- Carries current from a water-cooled copper electrode up to the graphite heater of a silicon furnace, and bears its share of the heater's weight.
- Datum: the copper's flat shoulder, 56 across. A stud M30 x 2 stands 20 mm above it.
- The heater's foot lies at 113 mm. It is 60 wide, and its inner edge is 26 mm from the post's axis. A graphite bolt M16 comes down through it and reaches 22 mm below the foot's underside.
- Insulation ends 22 mm above the datum; from there up to the heater it grows hotter, to above 1,420 °C.
- A quartz sleeve with a 61 mm bore surrounds the post and must not be touched.
- Current: 1,900 A in all, shared by two posts for each pole, so 950 A.
- Atmosphere: argon with silicon monoxide, at low pressure.
- 80 a year; four to a furnace.

Copper would melt at the upper end, so the hot part of the current path is graphite. Rod of 50 mm is faced, bored and threaded on a lathe.

The diameter comes from the heater's foot. Its inner edge is 26 mm from the axis, so a 50 mm post still lies wholly under the foot. In the quartz sleeve it leaves 5.5 mm all round.

The lower thread is 22 mm deep and a relief carries on to 28 mm. The 20 mm stud therefore never bottoms, and the post seats on the copper's shoulder, where the current crosses a flat ring. Just above the stud the section is smallest, 1,230 mm², which gives 950 / 1,230 = 0.8 A/mm².

At 10 µΩm, 85 mm of full section and 28 mm of bored section make about 0.66 milliohms, which turn some 600 W into heat at full current.

The upper M16 thread is 26 mm deep for 22 mm of bolt, so the bolt clamps the foot before it runs out of thread.

The part in build123d (millimetres):

```python
"""Electrode post. Screws onto the copper's stud, and takes the current up through felt and tray in a quartz sleeve."""

from build123d import *

ELECTRODE_TOP = 1142
HEATER_Z = 1235
PITCH = {3: 0.5, 4: 0.7, 5: 0.8, 6: 1, 8: 1.25, 10: 1.5, 12: 1.75, 16: 2}
CUT = Mode.SUBTRACT
PLANES = {"X": Plane.YZ, "Y": Plane.XZ, "Z": Plane.XY}
CENTRE = ((0, 0),)


def pad(sketch, a, b, axis="Z", mode=Mode.ADD):
    """Extrudes a sketch from a to b along the axis."""
    low, high = sorted((a, b))
    plane = PLANES[axis].offset(-high if axis == "Y" else low)
    extrude(plane * sketch, high - low, dir=plane.z_dir, mode=mode)


def outline(points):
    """A closed outline; a third number rounds that corner."""
    with BuildSketch(mode=Mode.PRIVATE) as s:
        with BuildLine():
            Polyline(*[p[:2] for p in points], close=True)
        make_face()
        for p in points:
            if len(p) > 2:
                fillet(s.vertices().sort_by_distance((p[0], p[1], 0))[0], p[2])
    return s.sketch


def rod(d, a, b, at=CENTRE, axis="Z", mode=Mode.ADD):
    with BuildSketch(mode=Mode.PRIVATE) as s:
        with Locations(*at):
            Circle(d / 2)
    pad(s.sketch, a, b, axis, mode)


def drill(d, a, b, at=CENTRE, axis="Z"):
    rod(d, a, b, at, axis, CUT)


def tap(m, face, end, at=CENTRE, axis="Z"):
    """Blind threads from the face to end; the core is drilled three pitches deeper."""
    drill(m, face, end, at, axis)
    drill(round(m - PITCH[m] + 0.01, 1), face, end + 3 * PITCH[m] * (1 if end > face else -1), at, axis)


def turned(profile, at=Location(), mode=Mode.ADD, arc=360):
    """Revolves an outline of (r, z) about the place's z."""
    revolve(at * (Plane.XZ * outline(profile)), Axis.Z.located(at), arc, mode=mode)


def stepped(z, *steps, at=Location(), mode=Mode.ADD):
    """A stepped round from z; each step is (diameter, the z where it ends)."""
    profile = [(0, z)]
    for d, end in steps:
        profile += [(d / 2, z), (d / 2, end)]
        z = end
    turned(profile + [(0, z)], at, mode)


STUD_D = 30
STUD_L = 20
ELECTRODE_POST_Z = ELECTRODE_TOP - STUD_L
ELECTRODE_POST_D, ELECTRODE_POST_L, STUD_HOLE_L, HEATER_BOLT_DEPTH = 50, HEATER_Z - ELECTRODE_POST_Z, STUD_L + 8, 26

with BuildPart() as p:
    rod(ELECTRODE_POST_D, 0, ELECTRODE_POST_L)
    stepped(0, (STUD_D, STUD_L + 2), (STUD_D + 0.5, STUD_HOLE_L), mode=CUT)
    tap(16, ELECTRODE_POST_L, ELECTRODE_POST_L - HEATER_BOLT_DEPTH)

result = p.part
```
